The front wall of a folding ball hopper also carries an LED display. Design its inner half, against which the balls lie. Datum: lower hinge axis, up the wall and outward; the inner face lies 5 mm outside the axis.
- Lower hinge: fixed knuckles 55 to 72 mm either side of the middle, 3 mm pins in to 32. A bearing face down to 20 mm below the axis, and a 16 mm wide catch edge at 20 mm, 4.4 inside the axis.
- Upper hinge: 155 mm up, in the inner face; the next panel's knuckles take 53 to 75 mm, with pins out to 97. Its stops press on a face 5 mm outside the inner face, and its leaf needs a ridge.
- Circuit board: 166 x 122 mm, centred 63 mm up, its back 5 mm from the inner face. The housing's screw posts stand at (±76, 17) and (±76, 109).
- A plug, up to 9.5 mm across, passes near the hinge. It comes up out of the body 21 mm left of the middle, seen from outside, and 4 mm inside the axis.
- Loads: 2.5 N m from the balls; a returned ball, 22 J, on the display.
- 4,000 a year.

Closed by its housing, this wall becomes a box, so a flat plate 2.5 mm thick is enough here, without deep grooves. It is moulded in glass-filled polypropylene, for a hook that has to flex.

A ball that hits the display pushes on the board. Six upright ribs and four bosses rise to the board's back and carry the blow into the plate, so the board can't bend far. The ribs are 1.8 mm thick.

Screws come from the hopper side and are countersunk, so no ball catches on a head.

Below the hinge a 20 mm heel bears on the body and takes the balls' push, about 125 N at its end. A 16 mm hook beside it snaps the wall upright. Along the top, a strip brings the plate to 5 mm, where the next panel's stops press. A 10 mm hole lets the plug through close to the hinge, where the cable hardly moves.

The part in CadQuery (millimetres):

```python
"""Display back. x runs along the hinge, to the right seen from outside, y up from the lower hinge axis, and z outward from the inner face, so that axis lies at z = -5."""

from math import cos, radians, sin
import cadquery as cq

WALL = 2.5
DRAFT = 1
SINK_D = 5.5
SINK_H = 1.3
PANEL_T = 5
KNUCKLE_R = 4.5
EDGE = 5
KNUCKLE_GAP = 0.3
PIN_TIGHT, PIN_SNUG = 2.9, 3  # a coiled pin is fast in the first bore, and brakes the panel in the second
END_LENGTH = 155
END_HEEL = 20
FRONT_SET = 5
END_LOW_KNUCKLES, END_TOP_KNUCKLES = (38, 55, 72), (53, 75, 97)
HOOK_HALF, HOOK_T, HOOK_L, HOOK_BARB, HOOK_CATCH = 8, 1.3, 9.4, 0.5, 0.8  # snaps a lower wall upright
LEAF_HALF = 8
LEAF_LIFT = 0.65
LOWER_END = [(95, -END_HEEL), (122, 9), (122, 126), (98, END_LENGTH - EDGE)]
SCREEN_Y = 63
DISPLAY_SCREWS = [(x, SCREEN_Y + y) for x in (-76, 76) for y in (-46, 46)]
DISPLAY_BOARD_Z = 5
DISPLAY_WAY = (-21, -6)
WAY_D = 10
BACK_RIBS = (-63, -32, -10, 10, 32, 63)


def polar(r, angle):
    return r * cos(radians(angle)), r * sin(radians(angle))


def both_sides(half):
    """An outline that is symmetric about x = 0, from its right half."""
    return half + [(-x, y) for x, y in reversed(half)]


def across(x):
    """The plane at x, with coordinates y and z; it faces +x."""
    return cq.Workplane("YZ", origin=(x, 0, 0))


def block(x0, y0, x1, y1, z, depth, draft):
    """A rectangle extruded up or down from z, narrowing by its draft."""
    plane = cq.Plane(
        origin=((x0 + x1) / 2, (y0 + y1) / 2, z),
        xDir=(1, 0, 0),
        normal=(0, 0, 1 if depth > 0 else -1),
    )
    return cq.Workplane(plane).rect(x1 - x0, y1 - y0).extrude(abs(depth), taper=draft)


def countersink(depth):
    """Seat and clearance hole for an ST2.9 countersunk screw, up from z = 0."""
    return (
        cq.Workplane("XZ")
        .polyline([(0, -2), (SINK_D / 2 + 0.15, -2), (SINK_D / 2, 0), (1.6, SINK_H - 0.15), (1.6, depth), (0, depth)])
        .close()
        .revolve(360, (0, 0), (0, 1))
    )


def knuckle_spans(knuckles, fixed):
    a, b = knuckles[1:] if fixed else (knuckles[0], knuckles[1] - KNUCKLE_GAP)
    return [(a, b), (-b, -a)]


def edge_knuckle(a, b, y):
    """A fixed knuckle on the top edge of a panel, about a line in its inner face."""
    arm = EDGE + 1.5
    return (
        across(a).center(y, 0).circle(KNUCKLE_R).extrude(b - a)
        .union(across(a).center(y - arm / 2, PANEL_T / 2).rect(arm, PANEL_T).extrude(b - a))
        .cut(across(a).center(y, 0).circle(PIN_TIGHT / 2).extrude(b - a))
    )


def hook(y, z):
    """A snap hook on a wall's lowest edge, which points inward."""
    crest = z - HOOK_L - HOOK_CATCH
    tongue = (
        across(-HOOK_HALF)
        .polyline([
            (y + 0.1, z + 0.5),
            (y, z - HOOK_L),
            (y - HOOK_BARB, crest),
            (y + 0.1, crest - 1.2),
            (y + HOOK_T - 0.1, crest - 1.2),
            (y + HOOK_T + 0.2, z + 0.5),
        ])
        .close()
        .extrude(2 * HOOK_HALF)
    )
    # The wedge that a hook's two sides lie on, where the mould's halves shut.
    wedge = block(-HOOK_HALF - 0.55, y - 5, HOOK_HALF + 0.55, y + 5, z + 10, -24, 3.5)
    return tongue.intersect(wedge)


def leaf_cam(y):
    """The middle knuckle on top of a lower panel, with the ridge that the upper panel's leaf clicks over."""
    crest = KNUCKLE_R + LEAF_LIFT
    start, length = 0.5 - LEAF_HALF, 2 * LEAF_HALF - 1
    ridge = [(0, 0), polar(KNUCKLE_R - 0.1, 44), polar(crest, 68), polar(crest, 75), polar(KNUCKLE_R - 0.1, 83)]
    arm, arm_t = EDGE + 1.5, KNUCKLE_R - 0.3
    return (
        across(start).center(y, 0).circle(KNUCKLE_R).extrude(length)
        .union(across(start).polyline([(y + u, v) for u, v in ridge]).close().extrude(length))
        .union(across(start).center(y - arm / 2, arm_t / 2).rect(arm, arm_t).extrude(length))
        .cut(block(2.5 - LEAF_HALF, y - 2.4, LEAF_HALF - 2.5, y + 2.4, -KNUCKLE_R, KNUCKLE_R + 2, 3))
    )


def back_knuckle(a, b, offset):
    """A knuckle that stands behind an end panel, offset from its inner face."""
    return (
        across(a)
        .moveTo(-KNUCKLE_R, -offset)
        .lineTo(-KNUCKLE_R - 0.15, 1.5)
        .lineTo(KNUCKLE_R + 0.15, 1.5)
        .lineTo(KNUCKLE_R, -offset)
        .threePointArc((0, -offset - KNUCKLE_R), (-KNUCKLE_R, -offset))
        .close()
        .moveTo(0, -offset)
        .circle(PIN_SNUG / 2)
        .extrude(b - a)
    )


top = END_LENGTH - EDGE
outline = both_sides(LOWER_END)
panel = cq.Sketch().polygon(outline + outline[:1]).vertices().fillet(6)
part = cq.Workplane("XY").placeSketch(panel).extrude(WALL, taper=3)

half = END_TOP_KNUCKLES[2]
part = part.union(block(-half, top - 7.5, half, top - 0.15, WALL, PANEL_T - WALL, 3))  # seat of the upper panel's stops
for x in BACK_RIBS:
    part = part.union(block(x - 0.9, -11, x + 0.9, top - 18, WALL, DISPLAY_BOARD_Z - WALL, 3))

for a, b in knuckle_spans(END_LOW_KNUCKLES, False):
    part = part.union(back_knuckle(a, b, FRONT_SET))
    part = part.cut(block(a + 2, -2.4, b - 2, 2.4, PANEL_T, 3 - FRONT_SET - PANEL_T, DRAFT))

part = part.union(hook(-END_HEEL, 0)).union(leaf_cam(END_LENGTH))
for a, b in knuckle_spans(END_TOP_KNUCKLES, True):
    part = part.union(edge_knuckle(a, b, END_LENGTH))

posts = (
    cq.Workplane("XY", origin=(0, 0, WALL))
    .pushPoints(DISPLAY_SCREWS)
    .circle(7.5 / 2)
    .extrude(DISPLAY_BOARD_Z - WALL, taper=3)
)
part = part.union(posts)
for x, y in DISPLAY_SCREWS:
    part = part.cut(countersink(DISPLAY_BOARD_Z).translate((x, y, 0)))

way = cq.Workplane("XY", origin=(0, 0, -1)).center(*DISPLAY_WAY).circle(WAY_D / 2).extrude(PANEL_T + 2)
result = part.cut(way)
```
